This is the body of a prosthetic thumb, slid over its drive from the tip's end and removable for service. Datum: the flexion pivot, X to the tip, Z out of the thumb's back.

Inside are an aluminium block up to x = 31, its side face at y = -8.6 with an M2 thread at (29, 13); a tube of 14.4 mm from x = 31 to 50; and a 12 mm motor to x = 68 that must not be touched. Tube and motor lie on z = 8. A lamp board, 9 mm wide, sits on the block at z = 16.5, up to x = 46, and shines through a 12 x 3 mm window near x = 37.5. Eight thin wires leave the motor's far end and run back over it and past the block's +Y side; the force film's two run to the lamp board.

A rubber skin covers the gripping side and the tip, with a 7.6 mm force film under it at (75.7, -3.4, 4.2). A silicone gaiter's collar grips the open end. Keep within 85 mm of length and 30 mm of width. The tip sees up to 80 N. 300 a year.

The inside is all pockets: block, motor, board, lamp and the ways of the wires. Sintered PA12 gives these without cores. It is smoothed and painted, with the seats masked.

Sintering isn't accurate enough to carry load on the tube, so that bore is milled afterwards to 14.5 mm. It holds the shell over 18 mm, behind a short lead-in. With 80 N about 27 mm beyond the tube's end, the bending goes into the tube and not into the motor, which has 0.4 mm of air all round.

Round the block I leave 0.35 mm, the play of a printed fit, except at one small land under the screw. It is milled in the same set-up as the bore, and there the screw draws the shell on the block's side.

The gripping side is set back 1.8 mm for the rubber, with a flat and a shallow pocket for the film. That leaves little more than 1 mm of nylon under the bore. A low barb round the open end keeps the gaiter's collar on. With the skin at y = -11 all along, its ring would be too thin beside the block's side face: 0.2 mm at the edge and 0.4 mm in the neck, where sintered nylon needs about 0.8 mm. So the skin stands 0.7 mm further out on that side at the open end, at y = -11.7, and runs back to -11 at x = 45; that leaves about 0.8 mm at the thinnest. I ask the gaiter's designer to move the collar out by the same 0.7 mm on that side, and the rubber skin's designer to follow the nylon there, by up to 0.5 mm at the rubber's rear end and by nothing at x = 45.

The part in CadQuery (millimetres):

```python
"""Thumb shell."""

import math
import cadquery as cq

MOTOR_FRONT = -31
MOTOR_D = 12
MOTOR_L = 37
THUMB_SCREW_Z = 8
FRAME_TOP = 16.5
FRAME_SIDE = -8.6
FRAME_NECK = 21
SHELL_SCREW = (29, 13)
TUBE_END = 50
SHELL_BORE, PRINT_PLAY = 14.5, 0.35  # the shell is bored for the tube; what stays as sintered has the play of a printed fit
SHELL_LAND = (-2.5, 2.35, -2.2, 0.6)  # milled with the bore, where the screw draws the shell on the frame: x and z from the screw
LAMP_BOARD = (9, 46, 4.5)
THUMB_FACET = cq.Plane((77, -3, 3), (0.66, 0, 0.72), (-0.72, -0.2, 0.66))  # the flat that meets the fingertips; Z into the thumb
THUMB_SKIN = 1.8
THUMB_SENSOR = cq.Workplane(THUMB_FACET).workplane(offset=THUMB_SKIN).plane
THUMB_ROWS = ((27, -11.7, 14, -2.5, 24), (45, -11, 12.4, -2.5, 21.4), (60, -10.4, 10.6, -1.5, 20), (70, -10, 9.2, -2, 17.2), (78, -10.2, 2.4, -2, 12.4))  # x, y0, y1, z0, z1; the first y0 leaves the barb's ring 0.8 beside the block
THUMB_L = 81.3
LIGHT_X, LIGHT_L, LIGHT_W, LIGHT_TURN = 37.5, 12, 3, -22
GAITER_BARB = ((-2.2, 1.5), (-0.9, 1), (-0.8, 1.3), (0.5, 1.3))


def polar(r, degrees, about=(0, 0)):
    return about[0] + r * math.cos(math.radians(degrees)), about[1] + r * math.sin(math.radians(degrees))


def round_x(d, x0, x1, y=0, z=0):
    return cq.Workplane(cq.Plane((x0, y, z), (0, 0.6, 0.8), (1, 0, 0))).circle(d / 2).extrude(x1 - x0)


def round_y(d, y0, y1, at=(0, 0)):
    return cq.Workplane("ZX", origin=(at[0], y0, at[1])).circle(d / 2).extrude(y1 - y0)


def block(x0, x1, y0, y1, z0, z1, plane="XY"):
    return cq.Workplane(plane).workplane(offset=z0).moveTo(x0, y0).rect(x1 - x0, y1 - y0, centered=False).extrude(z1 - z0)


def between(rows, x):
    """The row at x, on curves through the given rows that never overshoot them."""
    steps = [b[0] - a[0] for a, b in zip(rows, rows[1:])]
    rates = [[(v - u) / h for u, v in zip(a, b)] for a, b, h in zip(rows, rows[1:], steps)]
    slopes = [rates[0], *([2 * p * q / (p + q) if p * q > 0 else 0 for p, q in zip(a, b)] for a, b in zip(rates, rates[1:])), rates[-1]]
    k = min(max(sum(r[0] <= x for r in rows) - 1, 0), len(steps) - 1)
    t, h = (x - rows[k][0]) / steps[k], steps[k]
    return [(1 + 2 * t) * (1 - t) ** 2 * a + t * (1 - t) ** 2 * h * p + t * t * (3 - 2 * t) * b + t * t * (t - 1) * h * q for a, b, p, q in zip(rows[k], rows[k + 1], slopes[k], slopes[k + 1])]


def even(rows, count):
    x0, x1 = rows[0][0], rows[-1][0]
    return [between(rows, x0 + (x1 - x0) * i / (count - 1)) for i in range(count)]


def loop(points):
    edge = cq.Edge.makeSpline([cq.Vector(*p) for p in points], periodic=True, parameters=list(range(len(points) + 1)))
    return cq.Wire.assembleEdges([edge])


def oval(x, y0, y1, z0, z1, n=2.0, wall=0.0, count=16):
    """Points round a section across X; n is 2 for an ellipse and more for a fuller one."""
    points = []
    for k in range(count):
        c, s = polar(1, 360 * (k + 0.5) / count - 45)
        r = (abs(c) ** n + abs(s) ** n) ** (-1 / n)
        points.append((x, (y0 + y1) / 2 + ((y1 - y0) / 2 - wall) * r * c, (z0 + z1) / 2 + ((z1 - z0) / 2 - wall) * r * s))
    return points


def digit(rows, length, n, count=14):
    """A finger or thumb through its rows, closed by a dome that ends at length."""
    x, y0, y1, z0, z1 = rows[-1]
    before = between(rows, x - 1)
    sections = even(rows, count)
    for angle in (24, 45, 63, 78):
        shrink, out = polar(1, angle)
        run = (length - x) * out
        y0, y1, z0, z1 = (v + (v - u) * run for u, v in zip(before[1:], rows[-1][1:]))
        y, z = (y0 + y1) / 2, (z0 + z1) / 2
        sections.append((x + run, y + (y0 - y) * shrink, y + (y1 - y) * shrink, z + (z0 - z) * shrink, z + (z1 - z) * shrink))
    return cq.Workplane(obj=cq.Solid.makeLoft([loop(oval(*row, n)) for row in sections]))


LIGHT = cq.Plane(
    cq.Location((LIGHT_X, 1, 9.5))
    * cq.Location((0, 0, 0), (1, 0, 0), LIGHT_TURN)
    * cq.Location((0, 0, 0), (0, 1, 0), 7)
)


def frame_block(grow):
    """The block of the thumb frame that holds bearing, motor and lamp board."""
    corners = ((-2.6, 0.6), (4.5, 0.6), (7.4, 3.5), (7.4, 13), (4.6, FRAME_TOP), (-4.6, FRAME_TOP), (-7, 15.6), (FRAME_SIDE, 14.4), (FRAME_SIDE, 9.4), (-7, 4.4))
    return (
        cq.Workplane("YZ", origin=(FRAME_NECK, 0, 0))
        .polyline(corners)
        .close()
        .offset2D(grow, "intersection")
        .extrude(grow - MOTOR_FRONT - FRAME_NECK)
    )


def thumb_body():
    return digit(THUMB_ROWS, THUMB_L, 2.3).cut(block(-20, 20, -20, 20, -9, 0, THUMB_FACET))


def thumb_pad_side():
    """All that is rubber on the thumb: its gripping face and its tip."""
    return (
        cq.Workplane("XZ", origin=(0, -20, 0))
        .spline([(32, -6), (33.5, 2), (38, 9.5), (50, 12), (62, 8), (70, 5.4), (75, 7.5), (78, 14), (79, 22)])
        .lineTo(95, 22)
        .lineTo(95, -6)
        .close()
        .extrude(-40)
    )


def under_thumb_skin():
    rows = [(x, y0 + THUMB_SKIN, y1 - THUMB_SKIN, z0 + THUMB_SKIN, z1 - THUMB_SKIN) for x, y0, y1, z0, z1 in (between(THUMB_ROWS, 29), *THUMB_ROWS[1:])]
    return digit(rows, THUMB_L - THUMB_SKIN, 2.3).cut(block(-20, 20, -20, 20, -9, 0, THUMB_SENSOR))


def thumb_core():
    return thumb_body().cut(thumb_pad_side().cut(under_thumb_skin()))


def light_slot(grow, z0):
    return cq.Workplane(LIGHT).workplane(offset=z0).slot2D(LIGHT_L + 2 * grow, LIGHT_W + 2 * grow).extrude(12)


motor_end = MOTOR_L - MOTOR_FRONT
land = block(*SHELL_LAND[:2], FRAME_SIDE - 1, FRAME_SIDE, *SHELL_LAND[2:]).translate((SHELL_SCREW[0], 0, SHELL_SCREW[1]))
barb = cq.Solid.makeLoft(
    [loop(oval(*THUMB_ROWS[0], 2.3, wall)).moved(cq.Location((step, 0, 0))) for step, wall in GAITER_BARB], True
)
lead_in = cq.Solid.makeCone(
    SHELL_BORE / 2 + 0.3, SHELL_BORE / 2 - 0.1, 1, cq.Vector(PRINT_PLAY - MOTOR_FRONT, 0, THUMB_SCREW_Z), cq.Vector(1, 0, 0)
)

shell = (
    thumb_core()
    .union(cq.Workplane(obj=barb))
    .cut(frame_block(PRINT_PLAY).cut(land))
    .cut(round_x(SHELL_BORE, 20, TUBE_END, z=THUMB_SCREW_Z))
    .cut(round_x(MOTOR_D + 0.8, 20, motor_end + 0.6, z=THUMB_SCREW_Z))
    .cut(cq.Workplane(obj=lead_in))
)

# lamp board
shell = (
    shell.cut(block(20, LAMP_BOARD[1] + 0.5, -4.9, 4.9, 10, 18.3))
    .cut(block(20, 44, 0.5, 5, 10, 19))
    .cut(block(20, 27.6, -4.9, 1, 10, 19))
)

# ways of the leads
shell = (
    shell.cut(block(20, 55, 2, 8.6, 11, 15.4))
    .cut(block(20, 34, 2, 10.8, 8, 15.4))
    .cut(block(40, 68, -3.2, 2.4, 10, 16.4))
    .cut(block(40, 60, 0, 5.6, 10, 17))
    .cut(block(20, 54, -1.6, 1, 10, 19))
    .cut(round_y(9.6, -4.6, 1.6, (motor_end + 0.6, 11)))
    .cut(block(motor_end, motor_end + 3.4, -4.6, -1.4, 1.4, 11))
)

shell = (
    shell.cut(light_slot(0.3, 11))
    .cut(light_slot(-0.5, 7))
    .cut(cq.Workplane(THUMB_SENSOR).workplane(offset=-1).circle(4).extrude(1.3))
    .cut(block(-6, -2.6, -1.8, 1.8, -1, 3, THUMB_SENSOR))
    .cut(round_y(2.4, -15, 0, SHELL_SCREW))
    .cut(round_y(4.5, -15, FRAME_SIDE - 1, SHELL_SCREW))
)

result = shell
```
